In a gait trainer, each powered hip slides up and down on a part that hangs from the frame. Zero is the hip's axis at its lowest setting, x to the rear, y up. The slide's rail is 23 mm wide and 260 mm long, centred at x = 14, y = 198.5, with five M6 screws 60 mm apart. An 8 mm lock pin sets the height at x = -18, in 11 places 13 mm apart, from y = 114 upward. Two 6 mm dowels end the slide at x = -14, y = 78 and 281. A 12 mm frame flange meets the outer face at y = 215 to 227, behind x = 52. A waist belt is held by two M8 screws at x = 118 and 150, y = 187, and pulls with 600 N. The hip's round housing, 82 mm in radius, rises 142 mm; its neck is open to the rear above y = 86. A push at the foot bends the part sideways with 166 N·m. 300 a year.

Rail, lock pin, flange and belt all lie close to one plane, so one flat plate can serve them. It is 15 mm S355, laser-cut from levelled plate because the rail needs a straight seat. The holes are then drilled, tapped and reamed in a jig.

The shape follows the rising housing. A mast 52 mm wide carries the rail inside the neck. A bridge 45 mm deep leaves it at y = 232, which is still 4 mm above the lower edge of the neck's opening when the hip is at its highest. The bridge leads to a rear leg that starts at x = 86, clear of the 82 mm housing. That leg is 80 mm wide, takes the flange's weld and holds the belt's two threads.

The sideways push is the hard case. Across the mast, less a rail hole and a lock hole, 166,000 / (37.9 × 15² / 6) = 117 MPa, without counting the rail's help.

The part in CadQuery (millimetres):

```python
"""Hip hanger. Its mast carries the rail and stands inside the cover's neck; its rear leg anchors the belt."""

import cadquery as cq

LOCK_HOLE = 8.1
HIP_Y = 530
HIP_Z = 872
HIP_STEP, HIP_STEPS, FLOAT = 13, 10, 12  # the hips are pinned up to 130 higher, and float about each setting, so that the stance foot bears on the floor
BELT_WIDE = 50
BELT_TOP = 1084
BELT_SCREWS_Y = (648, 680)
HANGER = 15
MAST = 26
HANGER_FOOT = 158
HANGER_LEG = (86, 166)
HANGER_OUTLINE = [(-MAST, 73), (0, 64, 70), (MAST, 73), (MAST, 232, 6), (HANGER_LEG[0], 232, 6), (HANGER_LEG[0], HANGER_FOOT, 8), (HANGER_LEG[1], HANGER_FOOT, 8), (HANGER_LEG[1], 240, 10),
                  (120, 277, 20), (MAST, 277, 6), (MAST, 330, 4), (0, 330, 4), (-MAST, 296, 10)]  # the slide has one stage, so the mast is only as long as its rail
TRACK_PITCH = 60
TRACK_X = 14
TRACK_Y = 198.5
TOWER_Y = (93, 136)
HIP_LOCK, SLIDE_STOP_X = (-18, 114), -14
STOP_PIN = 6


def outline(points, thick):
    """A plate through corners (x, y) or (x, y, radius)."""
    plate = cq.Workplane("XY").polyline([p[:2] for p in points]).close().extrude(thick)
    for x, y, radius in (p for p in points if len(p) == 3):
        corner = cq.selectors.NearestToPointSelector((x, y, thick / 2))
        plate = plate.edges("|Z").edges(corner).fillet(radius)
    return plate


HIP_RISE = HIP_STEP * HIP_STEPS + FLOAT
TRACK_SCREWS = [(TRACK_X, TRACK_Y + k * TRACK_PITCH) for k in range(-2, 3)]
HIP_LOCK_HOLES = [(HIP_LOCK[0], HIP_LOCK[1] + k * HIP_STEP) for k in range(HIP_STEPS + 1)]
SLIDE_STOPS = [(SLIDE_STOP_X, TOWER_Y[0] - FLOAT - STOP_PIN / 2), (SLIDE_STOP_X, TOWER_Y[1] + HIP_RISE + STOP_PIN / 2)]
BELT_TAPS = [(y - HIP_Y, BELT_TOP - BELT_WIDE / 2 - HIP_Z) for y in BELT_SCREWS_Y]

hanger = outline(HANGER_OUTLINE, HANGER)
for d, at in ((6, TRACK_SCREWS), (LOCK_HOLE, HIP_LOCK_HOLES), (STOP_PIN - 0.02, SLIDE_STOPS), (8, BELT_TAPS)):
    hanger = hanger.pushPoints(at).circle(d / 2).cutBlind(HANGER)

result = hanger
```
